- Hollow shaft of a robot joint's motor: it turns a gear's cam, and carries a brake and encoder at its tail.
- Datum: the tail-side face of the front bearing (z = 0); z runs to the tail.
- From nose to tail:
  - seal lip on 12 mm, z = -31 to -28
  - cam, 14 mm bore, pressed on, -27.5 to -18.5
  - seal lip for a 17 mm shaft, -9.2 to -6.2
  - front bearing, 17 mm bore, -5 to 0
  - rotor, 20 mm bore, bonded, 5.5 to 26.5
  - rear bearing, 17 mm bore, 32 to 37
  - two brake washers with flats 16 mm apart, 39 to 42.4
  - nut, M17 × 0.5, which carries the encoder ring, with a 16.5 mm pilot bore from 45.4, stopping on the end face at 46.2
- A 14 × 4.5 mm bearing sits inside the tail from 37.3; its 9 mm tube runs right through.
- 0.76 N m peak, 3,030 rpm.
- 5,000 a year.

Seal tracks, press seats and a fine thread on a thin wall ask for steel. 42CrMo4 tube is turned, both seal tracks are hardened, and tracks and seats are ground.

The diameters step so that no pressed part scrapes a seal track. The nose is 12 mm, below the cam's 14.03 mm seat. The rear track is 16.94 mm, so the front bearing slides over it before it meets its own seat.

A collar 19.6 mm across stops the front bearing. A larger one, 21.56 mm, stops the rotor, whose 19.96 mm seat leaves a glue gap of 0.04 mm.

The 10 mm bore clears the 9 mm tube by 0.5 mm all round. The tail is bored to 13.99 mm for the inner bearing, with a relief below its inner ring. At the two flats that leaves a 1 mm wall, as thin as the nose. Past the thread, a plain pilot centres the nut, since a thread alone would let the encoder run out.

The model, in CadQuery:

```python
"""Large motor shaft. The brief's datum, the tail-side face of the front bearing, lies at z = 38 here."""

import cadquery as cq

PRESS = 0.03
BOND = 0.04
THREAD_PLAY = 0.04
PILOT = 0.03
LEAD_IN = 0.3
FLANGE_PILOT = 3
SHAFT_NOSE = 12
CAM_SEAT = 14
SHAFT_FLATS = 16
SHAFT_BORE = 10
BEARING_WIDTH = 5
SEAL_WIDTH = 3
SHAFT_THREAD_D, SHAFT_THREAD_PITCH = 17, 0.5  # for the encoder hub
WINDING_GAP = 0.5
WAVE_GAP = 1.2
ARM_BEARING_BORE = 17
TAIL_BORE = 14
TAIL_RELIEF = (12.6, 0.6)  # the relief clears the tail bearing's inner ring
BOSS_TOP = 1.5
TAIL_BEARING_Z = 0.3
SHAFT_TOP = 9.2
THREAD_TOP = 7.7

# gear
flange, spline, race, brim, plate = 7, 10.5, 14, 3, 3.5
# motor and head
stack, winding, rotor_seat = 21, 5, 10

spline_top = flange + spline
shoulder = spline_top + race + brim + plate
teeth_z = flange + FLANGE_PILOT + 0.5
nose_seal_z = flange + FLANGE_PILOT - SEAL_WIDTH
front_bearing_z = shoulder - BEARING_WIDTH
stack_z = shoulder + WINDING_GAP + winding
rear_wall = stack_z + stack + winding + WINDING_GAP
deck = rear_wall + BEARING_WIDTH
journal = ARM_BEARING_BORE / 2


def motor_shaft_profile():
    """Nose for the seal, stepped below the seat of the cam; front journal, collar, rotor seat, rear journal; tail for brake, hub and tail bearing."""
    bore, front, rear, seat = SHAFT_BORE / 2, journal + 0.005, journal + 0.005, rotor_seat - BOND / 2
    nose, cam, tail, relief = SHAFT_NOSE / 2, (CAM_SEAT + PRESS) / 2, (SHAFT_THREAD_D - THREAD_PLAY) / 2, TAIL_RELIEF[0] / 2
    low, cam_top, floor = nose_seal_z + 0.5, spline_top + 2, deck + TAIL_BEARING_Z
    tail_seat = TAIL_BORE / 2 - 0.005
    track, track_top = journal - 0.03, front_bearing_z - WAVE_GAP / 2  # the front bearing passes its seal's track without touching it
    # the pilot centres the hub, and the end face stops it
    pilot, end, top = (SHAFT_THREAD_D - SHAFT_THREAD_PITCH - PILOT) / 2, deck + THREAD_TOP, deck + SHAFT_TOP
    return [
        (bore, low),
        (nose - LEAD_IN, low), (nose, low + LEAD_IN),
        (nose, teeth_z),
        (cam - LEAD_IN, teeth_z), (cam, teeth_z + LEAD_IN),
        (cam, cam_top),
        (track - 0.2, cam_top), (track, cam_top + 0.2),
        (track, track_top - LEAD_IN), (front, track_top),
        (front, shoulder),
        (journal + 1.3, shoulder), (journal + 1.3, stack_z - 2),
        (seat + 0.8, stack_z - 2), (seat + 0.8, stack_z),
        (seat, stack_z),
        (seat, rear_wall - LEAD_IN), (seat - LEAD_IN, rear_wall),
        (rear, rear_wall), (rear, deck),
        (tail, deck + LEAD_IN), (tail, end - 0.2),
        (pilot, end),
        (pilot, top - 0.2), (pilot - 0.2, top),
        (tail_seat + LEAD_IN, top), (tail_seat, top - LEAD_IN),
        (tail_seat, floor),
        (relief, floor), (relief, floor - TAIL_RELIEF[1]),
        (bore, floor - TAIL_RELIEF[1]),
    ]


def make_motor_shaft():
    """Two flats on the tail drive the friction washers."""
    shaft = cq.Workplane("XZ").polyline(motor_shaft_profile()).close().revolve(360, (0, 0), (0, 1))
    flats = (
        cq.Workplane("XY", origin=(0, 0, deck + BOSS_TOP))
        .pushPoints([(SHAFT_FLATS / 2 + 1, 0), (-SHAFT_FLATS / 2 - 1, 0)])
        .rect(2, SHAFT_FLATS)
        .extrude(SHAFT_TOP)
    )
    return shaft.cut(flats)


result = make_motor_shaft()
```
